A running light follows the upright front edge of a vehicle's body on each side. It should look like one even white line.

- The edge is formed by two flat painted faces, the outer of ABS and the inner of aluminium, with 43° between them; the inner one is about 33 mm deep.
- Three slots in the outer face let the light out. Each is 12 mm wide and 78 mm long, 18 to 30 mm from the edge, and they follow one another every 145 mm. A white 4 W LED bar lies behind them.
- Another lamp starts about 227 mm above the middle slot's centre.
- The cover is glued on, and meets sun, rain and passers-by.
- Yearly need: 200.

Between the slots lie 67 mm of dark panel, so a clear cover would show three separate lights. Opal acrylic scatters the light and softens the ends of the gaps, and it stands sunlight without a coat. But at 5 mm thick it spreads the light only a centimetre or two, and the middle of each gap is 33 mm from the nearest slot. Over three slots the strip would therefore still show three lights and miss the even line. So I ask the designer of the outer face to join them into one slot of 12 x 368 mm, from the top of the upper slot to the foot of the lower one, lit by the LED bar along its whole length. That leaves no dark panel in between, and the strip covers this slot as it is.

The section is constant, so I have the profile extruded and saw it to length, which avoids a mould. It is a V with legs of 31 mm. They just reach past the slots on one face and stay within the 33 mm of the other. The wall is 5 mm, with a 5 mm radius round the nose and 3 mm at the heels, so no sharp edge faces people along its length. The saw leaves both ends sharp, and the mitre makes an acute edge of 63° at the front of the foot, so the outer edges of both ends are rounded to a radius of 1 mm. The inner edges lie against the body and stay as sawn.

The strip is 448 mm long. It covers the slots, which span 368 mm, with 40 mm to spare at the top and at least 25 mm at the foot, and stops about 3 mm short of the lamp above. The top is cut square and the foot is mitred by 27°.

The part in CadQuery (millimetres):

```python
"""Corner strip. The origin is the V's inner edge, level with the middle slot's centre; y runs up along the edge, and z points out from the body."""

import math
import cadquery as cq

SIDE_X = 375
SEAM_X = 320
BOND = 0.2
FACET = 28                                      # depth of the flat corner that carries the lamps
QUARTER_X = (SEAM_X + BOND / 2, 346, SIDE_X)
RIDGE = math.atan((QUARTER_X[1] - QUARTER_X[0]) / FACET) / 2   # half the angle between the two faces
LENS_T = 5
LENS_R = 3
LENS_LEG = 31
STRIP_L = 448
STRIP_MITRE = 27
END_R = 1                                       # on the outer edges of both sawn ends, which people can touch


def leg_point(along, out, side=1):
    """A point of the section, measured along one leg of the V from its inner edge, and out from the body."""
    return (
        side * (along * math.sin(RIDGE) + out * math.cos(RIDGE)),
        out * math.sin(RIDGE) - along * math.cos(RIDGE),
    )


heel = LENS_LEG - LENS_R, LENS_T - LENS_R       # centre of the heel's rounding
bend = LENS_R * math.sqrt(0.5)
heel_middle = heel[0] + bend, heel[1] + bend

# A V that wraps the body's front edge
lens = (
    cq.Workplane("XZ", origin=(0, STRIP_L / 2, 0))
    .moveTo(0, 0)
    .lineTo(*leg_point(LENS_LEG, 0))
    .lineTo(*leg_point(LENS_LEG, heel[1]))
    .threePointArc(leg_point(*heel_middle), leg_point(heel[0], LENS_T))
    .lineTo(*leg_point(0, LENS_T))
    .threePointArc((0, LENS_T), leg_point(0, LENS_T, -1))
    .lineTo(*leg_point(heel[0], LENS_T, -1))
    .threePointArc(leg_point(*heel_middle, -1), leg_point(LENS_LEG, heel[1], -1))
    .lineTo(*leg_point(LENS_LEG, 0, -1))
    .close()
    .extrude(STRIP_L + LENS_T)
)

mitre = math.radians(STRIP_MITRE)
offcut = (
    cq.Workplane(cq.Plane((0, -STRIP_L / 2, 0), (1, 0, 0), (0, math.cos(mitre), math.sin(mitre))))
    .rect(100, 100)
    .extrude(-50)
)
lens = lens.cut(offcut)

# the two longest edges of each end lie against the body, and stay as sawn
end_edges = [
    edge
    for end in lens.faces("<Y or >Y").vals()
    for edge in sorted(end.Edges(), key=lambda e: e.Length())[:-2]
]
result = lens.newObject(end_edges).fillet(END_R)
```
